The boom of a small aircraft is a blown shell with a 1 mm wall, too thin for threads. Its stern needs something solid to hold the lowest rudder hinge and the tail's screws, and to slide on when landing.

Datum: on the keel line, at the front end of a slit sawn through the stern; y forward, z up.

- Slit: 6.1 mm wide, y 0 to −18, stern top at z 32.
- Hinge: two M2 x 8 screws from the right, at (y −11.8, z 23.2) and (−12.6, 28.0). Hinge leaf, washer and skin take 2.5 mm of their length.
- Rudder axis: y −19.4 at the keel, raked 10° aft. The rudder's foot is at z 0 and reaches 49 mm further back, with its rear corner rounded to 30 mm.
- Two tail posts end at the keel at y 67 and 32. Each takes a 2.9 mm screw with a 5.5 mm head from below.
- At rest the ground rises 10° towards the stern.
- Landing load about 50 N, on grass and grit.

Hinge screws, tail screws and skid all meet in the aircraft's middle plane, so one flat plate can serve all three. Acetal slides well, wears slowly and takes an M2 thread. The outline is laser cut from 6 mm sheet, a close fit in the slit; the holes are drilled and tapped in a jig.

The upright part fills the slit up to z 32. Each hinge screw has about 5.5 mm of thread in it. A runner 2.5 mm deep reaches forward under the keel and gives the two tail screws a solid seat. Its 6 mm width just carries their 5.5 mm heads.

At the back the plate drops to a heel 11 mm below the keel. On ground that rises 10°, this keeps the rudder about 5 mm clear. The heel's corners are rounded to 3 mm, so it slides rather than digs in.

The model, in CadQuery:

```python
"""Tail post. Fills the slit in the stern and takes the screws of the lowest rudder hinge. Its heel is the tail skid, whose runner lies under the keel on the tail screws.

Drawn flat: x runs forward and y up, with the brief's datum at (-682, 134); z runs to the right through the plate, from its left face.
"""

import math
import cadquery as cq

STERN_Z = 166
SLIT_Y = -682
RUDDER_FOOT, RUDDER_RAKE = (-701, 132), 10
SKID_Y, SKID_T, SKID_Z, SKID_HEEL = -603, 2.5, 134, 11
POST_Y = (-615, -650)
RUDDER_HINGES = (26, 85, 200)
LEAF_HOLES = [(11.5, -2.4), (11.5, 2.4)]
TAIL_POST_T = 6
ST29 = (3.2, 2.3)


def tan(angle):
    return math.tan(math.radians(angle))


def rudder_line(z):
    return RUDDER_FOOT[0] - (z - RUDDER_FOOT[1]) * tan(RUDDER_RAKE)


hinge_screws = (
    cq.Workplane("XY", origin=(*RUDDER_FOOT, 0))
    .transformed(rotate=(0, 0, RUDDER_RAKE))
    .pushPoints([(y, RUDDER_HINGES[0] + z) for y, z in LEAF_HOLES])
    .circle(1)  # M2
    .extrude(TAIL_POST_T)
)

sole, heel = SKID_Z - SKID_T, SKID_Z - SKID_HEEL
post = [(rudder_line(heel) + 0.5, heel), (rudder_line(STERN_Z) + 0.5, STERN_Z), (SLIT_Y - 0.3, STERN_Z), (SLIT_Y - 0.3, SKID_Z)]
runner = [(SKID_Y, SKID_Z), (SKID_Y, SKID_Z - 1), (SKID_Y - 6, sole), (POST_Y[1] - 6, sole), (SLIT_Y - 4, heel)]
tail_screws = (
    cq.Workplane("XZ", origin=(0, SKID_Z, 0))
    .pushPoints([(y, TAIL_POST_T / 2) for y in POST_Y])
    .circle(ST29[0] / 2)
    .extrude(SKID_T)
)
tail_post = (
    cq.Workplane("XY")
    .polyline(post + runner)
    .close()
    .extrude(TAIL_POST_T)
    .edges("|Z")
    .edges("<Y")
    .fillet(3)
    .cut(hinge_screws)
    .cut(tail_screws)
)

result = tail_post
```
